Background: a robot's drive wheel hangs on a swinging gear case. This part closes the case's outer side and is half of its pivot. Datum: pivot axis at the case's inner face, x toward the wheel axle, z outward, mm.

Requirements:
- Case rim at z = 15.5: radius 12.5 about the pivot, radius 16.8 about the axle at x = 52.15, joined by tangents.
- Three ST2.2 countersunk screws at (−7.7, 0) and (28, ±9.9).
- Support the outer ends of three 2 mm gear pins at x = 11.25, 22.5 and 33.75, which end at z = 14, 15.2 and 16.4. The gears on them end at z = 7.7, 10.8 and 15.2 and must not wander. Tooth force reaches 44 N at the third.
- Pivot bearing: a 7.3 mm hole in a PC-ABS wall from z = 19.1 to 21.6. Swing 39°.
- A tension spring hooks on at (−9.4, 15.9), z = 11.4, with up to 26 N. The same point presses a switch lever at z = 4.3.
- Dust and hair; grease inside. 60,000 yearly.

Pins, pivot and spring all load this cover, so it is moulded in PA6-GF30, which is stiff. Its glass fibres scour a softer mate such as the PC-ABS wall, but the journal only swings through 39°, so travel and wear stay small. The plate is 1.5 mm thick and follows the case's rim. Three screws, the last at x = 28, leave its far 41 mm loose on the rim: 1 N lifts the end by 0.4 mm, and a moulded plate of this length easily bows by 0.3 mm. Hair gets in there, and grease out. So a fourth ST2.2 screw stands in an ear beyond the axle, at (70.5, 0), and pulls such a bow flat with 0.3 / 0.4 = 0.75 N. The case's designer is asked for a boss under it: 4.4 mm across, on the outside of the case's end wall and level with its rim, with a 1.95 mm hole 10 mm deep. Until the case has it, this screw finds no hold and the far end stays loose.

Inside, a 4 mm boss round each pin ends 0.15 mm from its gear, so the boss also keeps the gear in its plane. The pin bores are 1.98 mm for a light press and stay blind, which keeps the grease in.

The journal is 7 mm across in the 7.3 mm hole. It is cored to 3.6 mm against sink marks, and a 10 mm shoulder behind it leaves 0.3 mm of end play.

A lug at the edge carries a 4 mm peg that runs back beside the case to z = 2.8, long enough for both spring and switch. The spring acts 4.1 mm from the peg's root: 26 × 4.1 / 7.6 mm³ = 14 MPa, which is low for this material.

The lug itself needs more than the plate's thickness. Beside the peg it is 8.4 mm wide, and at 1.5 mm thick, with the spring pulling 4.85 mm from its middle plane, it would bear 26 × 4.85 / 3.15 mm³ = 40 MPa, too much for moist PA6-GF30 under a load that lasts for years. So a band from the shoulder to the peg is raised by 1 mm, to z = 18, and the peg's foot is rounded by 0.5 mm. The band is 5.5 mm wide beside the peg and by itself bears 26 × 5.35 / 5.7 mm³ = 24 MPa, which the material holds for years. It clears the wall at the pivot and the nearest screw's head. The wall's front edge slants inward to z = 18 just where the lug's end stands when the wheel is up, and with 0.3 mm of end play a band over the whole lug would rub there. So the band leans 4° away from that edge and ends over the peg, where the wall stands at z = 18.9: 0.6 mm stays free.

The part in OpenSCAD (millimetres):

```openscad
// Left arm cover. Closes the gear case, and carries the outer journal and the spring's lug.

$fn = 96;
eps = 0.01;

DRAFT = 0.6;
THIN = 1.5;
SMALL_CLEAR = 2.4;
SUNK_D = 3.8;  // head of a countersunk ST2.2
MODULE = 0.5;
FINAL_MODULE = 0.8;
PINION = 12;
WHEEL_TEETH = 33;
FINAL_TEETH = 34;
// tooth width, and from one mesh to the next along the pins
FACE = 2.8;
STEP = 3.1;
FINAL_FACE = 4.1;
GEAR_PIN_D = 2;
GEAR_BOSS_D = 4;
STAGE = MODULE * (PINION + WHEEL_TEETH) / 2;
ARM_ANGLE = 50;
ARM_SWING = 39;
ARM = 3 * STAGE + FINAL_MODULE * (PINION + FINAL_TEETH) / 2;
CASE_X = 131.2;
CASE_H = 15.5;
ARM_END_R = 17;
ARM_ROOT_R = 12.7;
STUB_D = 7;
FIRST_PLANE = 1.8;
ARM_PIN_L = 14;
ARM_PIN_Z = [0, 1.2, 2.4];  // each pin is shut in between case and cover
CASE_SCREWS = [[-7.7, 0], [28, 9.9], [28, -9.9], [70.5, 0]];  // the last stands in an ear beyond the axle
LUG_R = 18.5;
LUG_PEG_D = 4;
LUG_PEG_X = 134;
SLOPE = tan(DRAFT);

EDGE = 0.5;  // chamfer round the top
FOOT_R = 0.5;  // fillet at the peg's foot

function polar(r, angle) = [r * cos(angle), r * sin(angle)];

ORIGIN = [0, 0];
ARM_PINS = [for (k = [1:3]) [k * STAGE, 0]];

lug = polar(LUG_R, 90 + ARM_ANGLE - ARM_SWING / 2);
top = CASE_H + THIN;
band_end = polar(LUG_R - 1.5, 86 + ARM_ANGLE - ARM_SWING / 2);  // leans away from the front edge of the housing's wall

function pin_end(k) = FIRST_PLANE + (k + 1) * STEP + (k < 2 ? FACE : FINAL_FACE) + 0.15;

// Two circles and the tangents between them, which narrow by the draft from z0 up to z1.
module pad(a, b, ra, rb, z0, z1, grow = 0, edge = 0) {
    h = z1 - z0 - edge;
    hull()
        for (end = [[a, ra + grow], [b, rb + grow]])
            translate([end[0][0], end[0][1], z0]) {
                cylinder(h = h, r1 = end[1], r2 = end[1] - h * SLOPE);
                if (edge > 0)
                    translate([0, 0, h])
                        cylinder(h = edge, r1 = end[1] - h * SLOPE, r2 = end[1] - (h + edge) * SLOPE - edge);
            }
}

// d0 across at z0 and d1 across at z1, whichever of them is higher.
module cone(at, d0, d1, z0, z1) {
    translate([at[0], at[1], min(z0, z1)])
        cylinder(h = abs(z1 - z0), d1 = z0 < z1 ? d0 : d1, d2 = z0 < z1 ? d1 : d0);
}

// Drafted round boss from its root at z0 to its tip at z1, where it is d across.
module boss(at, d, z0, z1) {
    cone(at, d + 2 * SLOPE * abs(z1 - z0), d, z0, z1);
}

// Straight hole from z0 to z1, with a lead-in chamfer at z0.
module bore(at, d, z0, z1, lead) {
    way = sign(z1 - z0);
    cone(at, d, d, z0 - way * eps, z1);
    cone(at, d + 2 * (lead + eps), d, z0 - way * eps, z0 + way * lead);
}

// The spring's peg, with a fillet at its foot.
module peg() {
    tip = LUG_PEG_X - CASE_X;
    z = CASE_H - FOOT_R;
    r = LUG_PEG_D / 2 + SLOPE * (z - tip) + FOOT_R / cos(DRAFT);
    steps = 16;
    translate(lug)
        rotate_extrude()
            polygon(concat(
                [[0, tip], [LUG_PEG_D / 2, tip]],
                [for (i = [0:steps])
                    let (t = 180 - DRAFT - i * (90 - DRAFT) / steps)
                    [r + FOOT_R * cos(t), z + FOOT_R * sin(t)]],
                [[r, CASE_H + 0.1], [0, CASE_H + 0.1]]
            ));
}

difference() {
    union() {
        pad(ORIGIN, [ARM, 0], ARM_ROOT_R, ARM_END_R, CASE_H, top, -CASE_H * SLOPE, EDGE);
        pad(ORIGIN, lug, 8, 3.6, CASE_H, top, edge = EDGE);
        pad([ARM, 0], CASE_SCREWS[3], 12, 3.2, CASE_H, top);  // ear of the end screw
        peg();
        pad(ORIGIN, band_end, 4.5, 2.7, top - 1, top + 1);  // band that stiffens the lug against the spring
        cone(ORIGIN, STUB_D + 3, STUB_D + 3, top - 0.1, top + 1.8);
        cone(ORIGIN, STUB_D, STUB_D, top - 0.1, top + 4.8);
        for (k = [0:2])
            boss(ARM_PINS[k], GEAR_BOSS_D, top - 1, pin_end(k));
    }

    // drafted pocket in the stub
    boss(ORIGIN, STUB_D - 3.4, CASE_H, top + 3.4);
    boss(ORIGIN, STUB_D - 3.4, CASE_H - eps, top + 3.4);

    for (k = [0:2])
        bore(ARM_PINS[k], GEAR_PIN_D - 0.02, pin_end(k), ARM_PIN_Z[k] + ARM_PIN_L + 0.05, 0.2);

    cone([ARM, 0], 4 + 2 * eps, 3, top + eps, top - 0.5);

    for (at = CASE_SCREWS)
        bore(at, SMALL_CLEAR, top, CASE_H - eps, (SUNK_D - SMALL_CLEAR) / 2);
}
```
